Each wheel of a flat-packed toy car is a stack of loose layers that a child pushes on a hub. Design one layer; 480,000 are needed a year, so the cost of each counts.

Six layers fill the 3.0 mm between the hub's collar, 10 across, and a soft washer, 11 across. The hub's axis stands 12.25 mm above the floor. Centred on that axis it has a round core, up to 3.87 across, and four arms at right angles, up to 1.27 wide and 7.5 from tip to tip. The layer first has to pass barbs on the arms' ends, 8.2 over their tips and 1.2 wide.

A wheel carries up to 24 N and turns with up to 3.7 mN m. It runs on dry indoor floors.

Card 0.5 thick makes the 3.0 stack with six layers, and a steel-rule die cuts many discs at a stroke. That needs no mould, and dry floors allow it.

The disc is 24.5 across, twice the axle's height. Its hole is a cross, so it cannot slip on the hub: 8.5 in span, with arms 1.5 wide and a 4.1 core. That leaves 0.15 a side over the barbs, enough for a child to push it on without tearing the edge. The core does the centring, with 0.23 to 0.3 of play across it.

The strength at the hole is enough. The core bears on the card only between the arms' openings, on four arcs 1.6 wide. If one of them alone carried the wheel, 24 N over 1.6 x 3 mm would press the card's edge with 5 MPa, about half of what card commonly stands edge-on. All discs are alike on both faces, so none can go on the wrong way round.

The part in FreeCAD (millimetres):

```python
"""Wheel disc."""

import FreeCAD as App
import Part
from FreeCAD import Vector

CARD = 0.5
WHEEL_D = 24.5
CROSS_SPAN = 8.2
CROSS_ARM = 1.2
CROSS_CORE = 3.8
DISC_PLAY = 0.3


def cross(grow=0, span=CROSS_SPAN):
    """Section of a hub's cross, wider by grow, as thick as the card."""
    length = span + grow
    width = CROSS_ARM + grow
    core = Part.makeCylinder((CROSS_CORE + grow) / 2, CARD)
    arm_x = Part.makeBox(length, width, CARD, Vector(-length / 2, -width / 2, 0))
    arm_y = Part.makeBox(width, length, CARD, Vector(-width / 2, -length / 2, 0))
    return core.multiFuse([arm_x, arm_y]).removeSplitter()


hole = cross(DISC_PLAY)
disc = Part.makeCylinder(WHEEL_D / 2, CARD).cut(hole).removeSplitter()

result = disc
Part.show(result)
```
